After each shot our lubrication pump empties its oil line into the tank. This piece holds the small valve at the end of that path, which must keep between 0.3 and 1 bar in the line. It must unscrew as a unit for cleaning.

From the port's flat face, inward: M10 × 1 threaded to 8 mm, floor at 9.5 mm, a 10.4 mm sealing land over the first 2.5 mm, O-ring 8 × 1.5 mm. Oil arrives through a 2 mm hole in the floor, at up to 72 bar for a moment, and leaves outward. The face is 20 mm across and must also take a socket.

Use the parts we stock: a 4 mm ball, a spring that presses it shut with 0.14 N, and a press-in stop, 5.03 × 5 mm, which meets the ball on a 2.8 mm rim after 1 mm of lift. 1,500 a year.

The seat's size sets the pressure left in the line. With 0.14 N on the ball, a 2 mm hole (3.1 mm²) opens at about 0.4 bar. A 3 mm hole would open at 0.2 bar, below the range.

The plug is turned from 13 mm hexagon bar in free-cutting steel and zinc plated. The hexagon leaves room for a socket inside the 20 mm face and is only 3 mm high.

A 5 mm reamed bore runs in from the outside and ends at the seat. Ball and spring drop in and the stop is pressed flush with the outer face. Stop, lift and ball together need 9.2 mm, so the 7 mm stud and 3 mm head, 10 mm in all, leave 0.8 mm of steel under the seat.

The stud's relief, 8 mm in diameter and 2.2 mm wide, holds the O-ring. The stud ends 2.5 mm short of the port's floor, so the head seats first.

CAD program (build123d, mm):

```python
"""Vent plug. Holds ball, spring and stop on a seat of its own, and unscrews with them as a unit."""

from math import radians, sqrt, tan
from build123d import *

M10 = (10, 1)
RELIEF = 1.5
SPIGOT_L = 8
GLAND_W = 2.2
VENT_STUD = 7
VENT_D = 2
BALL_D = 4
BALL_ROOM = 5
LIFT = 1
STOP_L = 5
STOP_POCKET = (2.8, 4)
REAM_STOCK, REAM_SHORT = 0.2, 0.6  # a blind bore is reamed short of its drilled floor
PLUG_AF, PLUG_H = 13, 3


def ball_rise(ball, hole):
    """Height of a ball's centre over the edge of the hole that it rests in."""
    return sqrt(ball**2 - hole**2) / 2


STOP_BACK = LIFT + ball_rise(BALL_D, STOP_POCKET[0]) + STOP_L
VENT_BALL_Z = PLUG_H - STOP_BACK
VENT_SEAT_Z = VENT_BALL_Z - ball_rise(BALL_D, VENT_D)
DOWN = (Align.CENTER, Align.CENTER, Align.MAX)


def turned(*corners):
    """Half section about Z from (diameter, z) corners."""
    with BuildSketch(Plane.XZ) as section:
        with BuildLine():
            Polyline([(d / 2, z) for d, z in corners], close=True)
        make_face()
    return section.sketch


def hexagon(flats, z=0):
    with BuildSketch(Plane.XY.offset(z)) as section:
        RegularPolygon(flats / 2, 6, major_radius=False)
    return section.sketch


def corner_break(flats):
    """A hexagon's corners turned off at 30 degrees: face diameter, corner diameter, height."""
    return 0.98 * flats, 1.16 * flats, 0.09 * flats * tan(radians(30))


def hex_head(flats, z0, z1):
    face, across, rise = corner_break(flats)
    with BuildPart() as head:
        revolve(turned((0, z0), (face, z0), (across, z0 + rise), (across, z1 - rise), (face, z1), (0, z1)))
        extrude(hexagon(flats, z0), z1 - z0, mode=Mode.INTERSECT)
    return head.part


def root(thread):
    return thread[0] - 1.4 * thread[1]


def stud(thread, shoulder, tip, relief=RELIEF, neck=None):
    """Corners of an outside thread from its shoulder to its chamfered tip, with a relief groove."""
    d, way, lead = thread[0], 1 if tip > shoulder else -1, 0.7 * thread[1]
    neck, start = neck or root(thread), shoulder + way * relief
    groove = [(neck, shoulder), (neck, start)] if relief else []
    return [*groove, (d, start), (d, tip - way * lead), (root(thread), tip)]


def spigot(thread, shoulder, way, length=SPIGOT_L):
    """A thread whose relief holds an O-ring."""
    return stud(thread, shoulder, shoulder + way * length, GLAND_W, thread[0] - 2)


def reamed(d, deep):
    """Cutter for a blind reamed bore with a flat floor, down from z = 0."""
    with BuildPart() as bore:
        Cylinder((d - REAM_STOCK) / 2, deep, align=DOWN)
        Cylinder(d / 2, deep - REAM_SHORT, align=DOWN)
    return bore.part


with BuildPart() as plug:
    extrude(hexagon(PLUG_AF), PLUG_H)
    add(hex_head(PLUG_AF, -PLUG_H, PLUG_H), mode=Mode.INTERSECT)
    revolve(turned((0, 0), *spigot(M10, 0, -1, VENT_STUD), (0, -VENT_STUD)))
    with Locations((0, 0, PLUG_H)):
        add(reamed(BALL_ROOM, PLUG_H - VENT_SEAT_Z), mode=Mode.SUBTRACT)
        Hole(VENT_D / 2)

result = plug.part
```
